- Left side wall of the drive bay in a towing tractor; one per vehicle, 40 a year.
- Datum: y rearward from the tractor's nose, z up from the floor. The wall's inner face lies 245 mm from the centre plane, beside a wheel well of 230 mm radius.
- Stands on the floor plate at z 235. Meets a cross wall at y 780 to 790, 465 mm high, with its top at z 700.
- Holds a nose bar whose back lies at y 27, from z 352 to 402.
- Two deck cleats, 200 mm long and 30 mm deep, sit on the inner face with their undersides at z 492 and their middles at y 425 and 665. Each is pushed up with as much as 4 kN.
- Carries a motor drive (screws at y 542 and 758, z 625) and takes its heat.
- Carries an electrical plate (screws at y 304, z 380 and 540) and a 150 N gas spring's foot at y 400, z 305.
- A control panel slopes above it at 35 degrees, from z 480 at the nose to a roof at 775.

Wall, heat sink and nose arm can all be one flat plate, so I laser cut this piece from 10 mm S235 and weld it in. No bend is needed.

The foot runs 450 mm along the floor plate, from y 340 to 790. From the bay an arm reaches forward and tapers to 50 mm, the height of the nose bar. The upper front edge slopes from y 470, z 700 to y 288, z 560. That keeps it about 90 mm clear of the panel, where the switches and their cables hang.

A cleat's 4 kN acts 15 mm from the wall's face, 20 mm from the middle of the plate, and bends it with 80 N m. Over 200 mm of 10 mm plate that is 24 MPa.

The plate is thick enough for threads, so the drive and the electrical plate screw into M5 holes and the spring's foot into an M6. The drive lies flat on the plate, which carries off its heat.

The part in FreeCAD (millimetres):

```python
"""Left tower. y and z are the brief's; x = 0 is the middle of the plate, 250 from the tractor's centre plane."""

import FreeCAD as App
import Part
from FreeCAD import Vector

FLOOR_Z = 235
SKIN = 2
PLATE = 10
EYE_Z = 377
DOOR_STAY_FOOT = (400, 305)
TOWER_Y = 292
TOWER_TOP = 700
BULKHEAD_Y = 780
NOSE_BAR = (580, 25, 50)
BACKPLATE_SCREWS = [(304, z) for z in (380, 540)]
BAY_UNITS = {"Traction drive": (650, 625, 200, 150, 70), "Steering drive": (670, 630, 150, 100, 50)}
X = Vector(1, 0, 0)


def prism(corners, start, end):
    """Extrudes the outline through corners (y, z) or (y, z, radius) along x."""
    points = [Vector(start, *corner[:2]) for corner in corners]
    solid = Part.Face(Part.makePolygon(points + points[:1])).extrude(X * (end - start))
    for y, z, r in [corner for corner in corners if len(corner) == 3]:
        middle = Vector((start + end) / 2, y, z)
        solid = solid.makeFillet(r, [e for e in solid.Edges if (e.CenterOfMass - middle).Length < 1e-3])
    return solid


def holes(d, points, start, end):
    """Cylinders along x, at points (y, z)."""
    return [Part.makeCylinder(d / 2, end - start, Vector(start, y, z), X) for y, z in points]


def unit_screws(y, z, width, height, depth):
    return [(y - width / 2 - 8, z), (y + width / 2 + 8, z)]


units = [BAY_UNITS["Traction drive"]]
d = 6
spot = DOOR_STAY_FOOT

bar, back, through = SKIN + NOSE_BAR[1], BULKHEAD_Y + PLATE, (-PLATE / 2, PLATE / 2)
wall = prism([(340, FLOOR_Z), (back, FLOOR_Z), (back, TOWER_TOP), (470, TOWER_TOP, 20), (TOWER_Y - 4, 560, 10), (TOWER_Y - 4, 440, 20), (bar, EYE_Z + 25),
              (bar, EYE_Z - 25), (340, 330, 20)], *through)
wall = wall.cut(holes(d, [spot], *through)
                + holes(5, BACKPLATE_SCREWS + [p for unit in units for p in unit_screws(*unit)], *through))

result = wall
Part.show(result)
```
